This cover closes a robot vacuum's left wheel well from above and holds the drive arm in its pivots.

Datum: robot centre on the floor; x outboard, y ahead, z up, in mm. The well's rim is at z 32.5, its inside through (99.5, -44.5), (138, -44.5), (138, 37), (130.3, 41), (130.3, 62.5), (99.5, 62.5). Chassis bosses for 2.9 screws: (94.5, 29), (143.6, 28), (108, -49.3).

The arm pivots at y 46.7, z 32.5, on a sleeve through the inner wall, which tapers from 28.4 at the gear case to 28.0 in that wall, and a 4 pin ending at x 134.5; the chassis holds their lower halves. It swings 26° down from level. Level, the 65 × 16 wheel is centred at (109, -10, 32.5) and the gear case, x 118 to 137.4, tops at z 50.8.

A fin (x 100 to 125.5, back face y 49.5) rises to z 62: stop it at 26° and let a lever switch sense it. Anchor the arm's spring, 7 N, at (124.5, -34, 59.5). Its other end hooks into a horn on the arm, x 123.5 to 125.5, whose eye is at (124.5, 46.7, 59.5) when level.

The shell is at z 70. Wheel load: 27 N. 100,000 yearly.

One ABS moulding does five jobs here: cover, upper pivot halves, both arm stops, spring anchor and switch seat. Separate brackets would each need screws and add their tolerances to the arm's position.

The wall is 1.8 mm. Over the wheel it forms a round hood 1.5 mm clear of the tread, topping at z 68.3 under the shell. Beside the tyre, its outboard wall leaves 1.6 mm. Elsewhere the roof is only at 53.1, which leaves room above it for spring and switch.

The half-round seats give the sleeve 0.1 mm of play and the pin 0.2. The mould's core forms both, so they stay in line.

The sleeve's seat is 28.1, to fit the sleeve where it lies. A seat of 28.5, which would take its thick end too, gives 0.25 + 0.1 mm over the 34 mm between the seats: the wheel's centre, 56.7 mm behind them, swings 0.6 mm sideways. With 0.05 + 0.1 mm it swings 0.25 mm, and the tyre's rear edge in the hood, 84 mm from the pivot, 0.4 mm. The pin's end float adds 0.3 mm, so the tyre would still rub on a wall 0.6 mm away; at 1.6 mm it keeps 0.9 mm. The chassis's designer is asked to narrow the lower half of the sleeve's seat from 28.5 to 28.1 as well.

A pad under the roof, straight above the axle, is the upper stop, so the wheel's load goes directly into the cover. The fin passes through a slot whose rear edge stops it at 26°. A second slot lets the spring's horn through.

The spring's post is 8 mm long in the direction of the pull: 7 N × 6.4 mm over 2.6 × 8² / 6 mm³ is 1.6 MPa. Its notch is open at the top, so the hook drops in. Two bosses under the roof take the switch's screws.

The model, in build123d:

```python
"""Left wheel housing. Here x points to the robot's right, so the part lies at negative x, and outboard is -x."""

import functools
import math
from build123d import *

WALL = 2
DRAFT = 1
DEEP_DRAFT = 0.6
COVE = WALL / 2  # radius of the inside corners between walls
GAP = 0.3
LARGE, SMALL, TINY = 2.9, 2.2, 2  # thread-forming screws
PILOT = {LARGE: 2.3, SMALL: 1.75, TINY: 1.55}
CLEAR = {LARGE: 3.2, SMALL: 2.5, TINY: 2.1}
BOSS = {LARGE: 6.4, SMALL: 5.2, TINY: 4.6}
SIDES = (-1, 1)  # left, right
BUMPER_R = 160
HEIGHT = 75
SWITCH_PITCH = 6.5
SWITCH_T = 5.8
SWITCH_LEVER = 17
SWITCH_REST = 12.5
SWITCH_PRESS = 2.7
SWITCH_HINGE = (-5.4, 5.3, SWITCH_T / 2)
MODULE = 0.6
WHEEL_TRAIN = [(13, 50), (13, 50), (13, 50)]
CASE_RIM = 5.5
COVER_T = 1.8
WHEEL_D = 65
WHEEL_W = 16
WHEEL_X, WHEEL_Y, WHEEL_Z = 109, -10, WHEEL_D / 2
ARM_X = 120  # inside floor of the gear case
ARM_DROP = 26  # degrees
SLEEVE_R = 14.2  # at the gear case; it tapers to 14 in the well's wall
PIVOT_D = 4
PIVOT_PIN = 8
PIVOT_FOOT = 6.5
HORN_R = 27
FIN = (-5.25, -2.75, 29.5)  # front, back, height
WELL_X = 99.5
WELL = [(WELL_X, -44.5), (138, -44.5), (138, 37), (130.3, 41), (130.3, 62.5), (WELL_X, 62.5)]
WELL_ROOF = 53.1
WELL_SCREWS = [(94.5, 29), (143.6, 28), (108, -49.3)]
ARM_SPRING_X, ARM_SPRING_END = ARM_X + CASE_RIM - 1, -34


def stations(train, module):
    """Where the axes of a gear train lie along its line, from the motor."""
    return [module * sum(map(sum, train[:n])) / 2 for n in range(len(train) + 1)]


def polar(r, angle, centre=(0, 0)):
    return centre[0] + r * math.cos(math.radians(angle)), centre[1] + r * math.sin(math.radians(angle))


WHEEL_AXES = stations(WHEEL_TRAIN, MODULE)
PIVOT_Y = WHEEL_Y + WHEEL_AXES[-1]
WHEEL_CASE = [(WHEEL_AXES[0], 12.8), (WHEEL_AXES[1], 16.3), (WHEEL_AXES[3], 16.3)]  # inside: place along the train, radius
SWITCH_TIP = polar(SWITCH_LEVER, SWITCH_REST, (SWITCH_HINGE[0], SWITCH_HINGE[1] + 0.15))


def fin_back(height):
    """How far behind the pivot the dropped arm's fin lies, at that height over the pivot."""
    return FIN[1] / math.cos(math.radians(ARM_DROP)) + height * math.tan(math.radians(ARM_DROP))


DROP_SWITCH = (109, PIVOT_Y - fin_back(WELL_ROOF - WHEEL_Z + 4.5) + SWITCH_PRESS + 0.15 - SWITCH_TIP[1], WELL_ROOF)


def switch_holes(switch):
    return [(switch[0] + s * SWITCH_PITCH / 2, switch[1]) for s in SIDES]


ALONG_X = Plane.YZ  # sketches in y and z, extruded along +x


def rect(x0, x1, y0, y1, r=0):
    with BuildSketch() as sketch:
        with Locations(((x0 + x1) / 2, (y0 + y1) / 2)):
            Rectangle(abs(x1 - x0), abs(y1 - y0))
        if r:
            fillet(sketch.vertices(), r)
    return sketch.face()


def window(width, height, middle=0, r=0, more=0):
    """A rectangle about the y axis, grown by more."""
    return rect(-width / 2 - more, width / 2 + more, middle - height / 2 - more, middle + height / 2 + more, r + more if r else 0)


def disc(d, x=0, y=0):
    with BuildSketch() as sketch:
        with Locations((x, y)):
            Circle(d / 2)
    return sketch.face()


def pill(width, length, x=0, y=0, turn=90):
    with BuildSketch() as sketch:
        with Locations((x, y)):
            SlotOverall(length, width, rotation=turn)
    return sketch.face()


def poly(points, r=0, more=0):
    """A closed outline, grown by more, with corners of radius r. A point (x, y, radius) is reached by an arc."""
    with BuildSketch() as sketch:
        with BuildLine():
            for start, end in zip(points, [*points[1:], points[0]]):
                if len(end) == 3:
                    RadiusArc(start[:2], end[:2], end[2])
                else:
                    Line(start[:2], end)
        make_face()
        if more:
            offset(amount=more, kind=Kind.INTERSECTION)
        if r:
            fillet(sketch.vertices(), r)
    return sketch.face()


def hull(circles):
    """A band drawn round circles (x, y, r), which are listed anticlockwise."""
    normals = [math.degrees(math.atan2(b[1] - a[1], b[0] - a[0]) - math.acos((a[2] - b[2]) / math.dist(a[:2], b[:2])))
               for a, b in zip(circles, [*circles[1:], circles[0]])]
    with BuildSketch() as sketch:
        with BuildLine():
            for k, (x, y, r) in enumerate(circles):
                enter, leave, following = normals[k - 1], normals[k], circles[(k + 1) % len(circles)]
                CenterArc((x, y), r, enter, (leave - enter) % 360)
                Line(polar(r, leave, (x, y)), polar(following[2], leave, following))
        make_face()
    return sketch.face()


def prism(outline, start, end, taper=0, on=Plane.XY, tip=0, root=0):
    """The outline at start, extruded to end and narrowing on its way by the taper. tip rounds the edges of its end; root blends it into the face that it stands on."""
    way = Vector(0, 0, math.copysign(1, end - start))
    base = Plane((0, 0, 0), z_dir=way)
    with BuildPart() as block:
        extrude(outline, abs(end - start), dir=way)
        if taper:
            draft(block.faces().sort_by(Axis.Z)[1:-1], base, taper)
        if tip:
            fillet(block.edges().group_by(Axis((0, 0, 0), way))[-1], tip)
        if root:
            extrude(window(4 * BUMPER_R, 4 * BUMPER_R), WALL, dir=-way)
            fillet(block.faces().sort_by(SortBy.AREA)[-2].inner_wires()[0].edges(), root)
            split(bisect_by=base)
    return on.location * Pos(0, 0, start) * block.solid()


def pad(outline, start, end, taper=DRAFT, on=Plane.XY, **blends):
    add(prism(outline, start, end, taper, on, **blends))


def pocket(outline, start, end, taper=DRAFT, on=Plane.XY, **blends):
    add(prism(outline, start, end, taper, on, **blends), mode=Mode.SUBTRACT)


def posts(places, d, start, end, taper=DEEP_DRAFT, **blends):
    with Locations(*places):
        pad(disc(d), start, end, taper, **blends)


def holes(places, d, start, end, taper=0):
    with Locations(*places):
        pocket(disc(d), start, end, taper)


def pilots(places, screw, mouth, end):
    holes(places, PILOT[screw], mouth, end, DEEP_DRAFT)


def arm_saddles(reach=2.6):
    """The two seats of the right arm, half in the chassis and half in the wheel housing."""
    return [prism(disc(2 * SLEEVE_R - 0.3, PIVOT_Y, WHEEL_Z), WELL_X - reach, WELL_X + 0.4, 0, ALONG_X), prism(disc(PIVOT_D + 0.2, PIVOT_Y, WHEEL_Z), WELL[3][0] - 1, ARM_X + PIVOT_FOOT + PIVOT_PIN + GAP, 0, ALONG_X)]


def wheel_housing_body(more):
    """The inside of the right wheel housing, or with more its outside."""
    cove, roof = COVER_T / 2, WELL_ROOF - COVER_T + more
    with BuildPart() as body:
        add(prism(disc(WHEEL_D + 3 + 2 * more, WHEEL_Y, WHEEL_Z), 90, 130, 0, ALONG_X) & prism(rect(90, WHEEL_X + WHEEL_W / 2 + 1.9 + more, -60, 60), WHEEL_Z, HEIGHT, DEEP_DRAFT))
        pad(rect(90, 150, -60, 80), WHEEL_Z, roof, 0)
        add(prism(poly(WELL, 1.5 + more, more), WHEEL_Z, HEIGHT, DEEP_DRAFT), mode=Mode.INTERSECT)
        fillet(body.edges().filter_by(lambda edge: edge.bounding_box().min.Z > roof - GAP), cove)
    return body.part


@functools.cache
def make_right_wheel_housing():
    spring, ceiling = WHEEL_Z + HORN_R, WELL_ROOF - COVER_T
    with BuildPart() as housing:
        add(wheel_housing_body(COVER_T))
        pad(rect(WELL[3][0] + 1, WELL[3][0] + 5.8, PIVOT_Y - 4.5, PIVOT_Y + 5), WHEEL_Z, WHEEL_Z + 4, DEEP_DRAFT)
        for ear, (dx, dy) in zip(WELL_SCREWS, ((3, -3), (-3, 0), (0, 3))):
            pad(hull([(*ear, 3.1), (ear[0] + dx, ear[1] + dy, 3.1)]), WHEEL_Z, WHEEL_Z + WALL, 0)
        add([wheel_housing_body(0), *arm_saddles()], mode=Mode.SUBTRACT)
        holes(WELL_SCREWS, CLEAR[LARGE], WHEEL_Z, WHEEL_Z + WALL)
        pad(rect(ARM_X + 1, ARM_X + CASE_RIM + 3, WHEEL_Y - 3, WHEEL_Y + 3), ceiling, WHEEL_Z + WHEEL_CASE[-1][1] + WALL, 0)  # upper stop of the arm
        pocket(rect(WELL_X - 0.1, ARM_X + CASE_RIM + 1, PIVOT_Y - fin_back(WELL_ROOF - WHEEL_Z), PIVOT_Y - FIN[0] + 0.6), WELL_ROOF, ceiling - COVE, 0)  # its rear edge is the lower stop
        pocket(rect(ARM_X + CASE_RIM - WALL - 0.6, ARM_X + CASE_RIM + 1, PIVOT_Y - 16.5, PIVOT_Y), WELL_ROOF, ceiling, 0)
        pad(rect(ARM_SPRING_X - 1.3, ARM_SPRING_X + 1.3, ARM_SPRING_END - 8, ARM_SPRING_END), WELL_ROOF, spring + 3.5, DEEP_DRAFT)  # post of the spring
        pocket(pill(1.8, 8, ARM_SPRING_END - 3.3, spring + 3), ARM_SPRING_X - 2, ARM_SPRING_X + 2, 0, ALONG_X)
        posts(switch_holes(DROP_SWITCH), BOSS[TINY], ceiling, WELL_ROOF - 6.4)
        pilots(switch_holes(DROP_SWITCH), TINY, WELL_ROOF, WELL_ROOF - 5.2)
    return housing.part


with BuildPart() as housing:
    add(make_right_wheel_housing())
    mirror(about=Plane.YZ, mode=Mode.REPLACE)

result = housing.part
```
